Design the hub of a crawler's small corner wheel. It runs alone in narrow pipes, and in wide ones it also drives an extender that carries a larger wheel. Distances are from the crawler's middle plane.

- Axle: 12 mm square, ending at 108, with an M8 thread in its end. At 87.5 the flats start to run out in 30 degree ramps to 15 mm round.
- An M8 bolt with a 19 mm washer, tightened to 10 N m, clamps the hub and must stay in place when the extender comes off.
- A fixed bearing boss, 40 mm across, reaches out to 85; other fixed parts reach 72.
- Rubber tyre: bore 110 mm, from 75 to 109, bonded on.
- Extender: 38 mm across, with a 20 mm square socket 14 mm deep; its rim seats at 96.
- Load: 32 N m, and 330 N radially at 149.
- Sewage and grit. 800 needed yearly.

The hub has to hold a tyre, reach over a fixed boss and drive a second wheel, so it is a drum with a web inside. It is turned from 6061 from both sides, and the square hole is broached. The square boss, the seat for the axle's ramps and the six holes are milled.

The web runs from 86 to 96 mm. That clears the bearing boss by 1 mm and gives the extender its seat. A 20 mm square boss stands on it out to 109 mm and drives the extender. It ends 1 mm beyond the axle, so the washer clamps the hub and not the shaft. The square holds the axle over about 20 mm. Half of each 9 mm flat takes the torque, so 32 N m gives a mean pressure near 40 MPa.

A chamfer on the web's inner face sits on the axle's ramps and centres the wheel. A small flange at the inner edge locates the tyre. The rim is 4 to 5 mm thick, and six 24 mm holes lighten the web.

The model, in CadQuery:

```python
"""Inner hub. A bolt of its own holds it, so that the crawler runs on it in small pipes; its square boss drives the extender."""

import math
import cadquery as cq

RAMP, RAMP_SEAT = 30, 1.5  # the ramps at the end of the axle's flats: their angle, and how far they reach into the hub
SLIP = 0.06  # play of a square or hexagon drive
AXLE_SQUARE = 12
WHEEL_Y0, WHEEL_Y1, WEB_Y0, WEB_Y1, HUB_WALL = 73, 109, 86, 96, 4
HUB, DISH = 110, 100
INNER_HOLES = (34, 24, 6)  # holes: circle's radius, size, number
EXTENDER_SQUARE = 20


def hub_profile():
    """(radius, z) of the turned section, with its chamfers."""
    outer, inner, rim = HUB / 2, HUB / 2 - HUB_WALL, HUB / 2 + 3
    return [
        (0, WEB_Y0),
        (inner - 1, WEB_Y0),
        (inner, WEB_Y0 - 1),
        (inner, WHEEL_Y0 + 0.5),
        (inner + 0.5, WHEEL_Y0),
        (rim - 0.5, WHEEL_Y0),
        (rim, WHEEL_Y0 + 0.5),
        (rim, WHEEL_Y0 + 2),
        (outer, WHEEL_Y0 + 2),
        (outer, WHEEL_Y1 - 0.8),
        (outer - 0.8, WHEEL_Y1),
        (0, WHEEL_Y1),
    ]


def ramp_seat():
    """The chamfer round a square hole that bears on the axle's ramps."""
    flare = RAMP_SEAT * math.tan(math.radians(RAMP))
    side = AXLE_SQUARE + 2 * flare
    mouth = cq.Sketch().rect(side, side).vertices().fillet(RAMP_SEAT + flare)
    throat = cq.Sketch().rect(AXLE_SQUARE, AXLE_SQUARE).vertices().fillet(RAMP_SEAT)
    return (
        cq.Workplane("XY", origin=(0, 0, WEB_Y0))
        .placeSketch(mouth, throat.moved(cq.Location(cq.Vector(0, 0, RAMP_SEAT))))
        .loft(ruled=True)
    )


radius, size, count = INNER_HOLES
web = cq.Workplane("XY", origin=(0, 0, WEB_Y1))

hub = cq.Workplane("XZ").polyline(hub_profile()).close().revolve(360, (0, 0, 0), (0, 1, 0))
bore = (
    cq.Workplane("XY", origin=(0, 0, WEB_Y0))
    .rect(AXLE_SQUARE + SLIP, AXLE_SQUARE + SLIP)
    .extrude(WHEEL_Y1 - WEB_Y0)
)
boss = web.rect(EXTENDER_SQUARE, EXTENDER_SQUARE).extrude(WHEEL_Y1 - WEB_Y1).edges("|Z").fillet(1.5)
dish = web.circle(DISH / 2).extrude(WHEEL_Y1 - WEB_Y1).cut(boss)
holes = web.polarArray(radius, 0, 360, count).circle(size / 2).extrude(WEB_Y0 - WEB_Y1)

result = hub.cut(bore).cut(ramp_seat()).cut(dish).cut(holes)
```
